Cables and hoses run over the carriage of a welding robot, beside the column that carries the arm. They need a fixed cover with a flat top.

Datum: the column's side face x = 0, the carriage plate z = 0, the robot's axis y = 0.

- The column's flat face runs from y = −174 to 334 and can be welded to.
- Two rails to weld to, 50 mm high, span x = 315 to 395, at y = −5 to 225 and 465 to 695.
- The top surface is at z = 436. A higher deck begins at y = 686.7.
- Three cables, up to 18 mm thick, rise at x = 90 to 145, y = 650 to 675. A 36 mm hose at (301, 658) and a 16 mm one at (269, 650) rise too.
- Load: hand tools; nobody steps on it. Spatter falls on it.

Make 200 a year.

A cover with one top and two supports at different heights can be a single bent sheet. I laser-cut it from 3 mm S235 and bend it twice, then weld and paint it with the carriage.

The inner leg is about 50 mm deep and lies flat on the column, which gives a long weld. The outer leg goes down to the two rails and closes the side. The top spans 350 mm between them, enough for hand tools without ribs.

The deck runs from y = −88 to 686 and stops 0.7 mm short of the higher deck. Two slots, 110 and 75 mm wide, are cut in from that rear edge for the cables and the hoses. The higher deck closes them behind.

The outer leg has a notch at its lower edge. The top has no hand slot: cables run right beneath, and spatter would fall through it onto them. The deck is welded down and needs no grip.

CAD program (FreeCAD, mm):

```python
"""Lower deck. Origin on the robot's axis at floor level: the column's side face is at x = 254.8, the carriage plate's top at z = 244.4."""

import math
import FreeCAD as App
import Part
from FreeCAD import Vector


def oblong(u0, u1, v0, v1, r=0):
    return ((u0, v0, r), (u1, v0, r), (u1, v1, r), (u0, v1, r))


GAUGE_11 = 3.04
PLATE_3_8 = 9.53
PLATE_1 = 25.4
TIE = (1140, 100, 20)
TIE_Z = 35
BEAM = (160, 100, 6)
BEAM_Z = TIE_Z + TIE[2]
STRIP, STRIP_Z, SEAT_DEPTH = (136, 20), BEAM_Z + BEAM[1], 3
RAIL_Z = STRIP_Z + STRIP[1] - SEAT_DEPTH
BLOCK_HEIGHT = 48
PAD_Z = RAIL_Z + BLOCK_HEIGHT
DECK_Z = PAD_Z - 1 + PLATE_1
RISER_AT = (45, 80)
SILL = (80, 50, 4, 230)
SILL_Z = DECK_Z + SILL[1]
LOWER_DECK_Z = 680
DECK_LEFT = RISER_AT[0] + 205 + (PLATE_3_8 + GAUGE_11) / 2
# bent sheet, by its middle line: axis, path, t, radius, start, end
LOWER_DECK = ("Y", ((DECK_LEFT, 630), (DECK_LEFT, LOWER_DECK_Z - GAUGE_11 / 2), (603, LOWER_DECK_Z - GAUGE_11 / 2), (603, SILL_Z)), GAUGE_11, 4, -88, 686)
AXES = {"X": Vector(1, 0, 0), "Y": Vector(0, 1, 0), "Z": Vector(0, 0, 1)}
TURNS = {
    "X": App.Rotation(Vector(1, 1, 1), 120),
    "Y": App.Rotation(Vector(1, 0, 0), 90),
    "Z": App.Rotation(),
}


def outline(corners):
    """A face of straight lines with rounded corners."""
    tips, turns = [Vector(c[0], c[1], 0) for c in corners], []
    for k, (tip, corner) in enumerate(zip(tips, corners)):
        radius = corner[2]
        if radius:
            back, on = (tips[k - 1] - tip).normalize(), (tips[(k + 1) % len(tips)] - tip).normalize()
            half = back.getAngle(on) / 2
            run = radius / math.tan(half)
            turns.append((tip + back * run, tip + (back + on).normalize() * (radius / math.sin(half) - radius), tip + on * run))
        else:
            turns.append((tip,))
    edges = []
    for turn, following in zip(turns, turns[1:] + turns[:1]):
        if len(turn) == 3:
            edges.append(Part.Arc(*turn).toShape())
        edges.append(Part.makeLine(turn[-1], following[0]))
    return Part.Face(Part.Wire(edges))


def prism(axis, corners, start, end):
    """Extrudes an outline along an axis."""
    face = outline(corners)
    face.Placement = App.Placement(AXES[axis] * start, TURNS[axis])
    return face.extrude(AXES[axis] * (end - start))


def block(x0, x1, y0, y1, z0, z1, r=0):
    return prism("Z", oblong(x0, x1, y0, y1, r), z0, z1)


def folded(axis, path, t, radius, start, end):
    """Extrudes bent sheet: the middle line thickened to both sides, with a radius at each bend."""
    path = [Vector(u, v, 0) for u, v in path]
    runs = [(b - a).normalize() for a, b in zip(path, path[1:])]
    faces = {1: [], -1: []}
    for tip, before, after in zip(path, runs[:1] + runs, runs + runs[-1:]):
        turn = before.cross(after).z
        mitre = AXES["Z"].cross(before + after) * (1 / (1 + before.dot(after)))
        for side, corners in faces.items():
            corner = tip + mitre * (side * t / 2)
            corners.append((corner.x, corner.y, 0 if abs(turn) < 1e-6 else radius + t * (turn * side < 0)))
    return prism(axis, faces[1] + faces[-1][::-1], start, end)


deck = folded(*LOWER_DECK)
deck = deck.cut(block(315, 425, 625, 720, 670, 690, 12))  # floor cables
deck = deck.cut(block(505, 580, 605, 720, 670, 690, 12))  # hose package
deck = deck.cut(prism("X", oblong(472, 570, 280, 462, 12), 595, 610))

result = deck.removeSplitter()
Part.show(result)
```
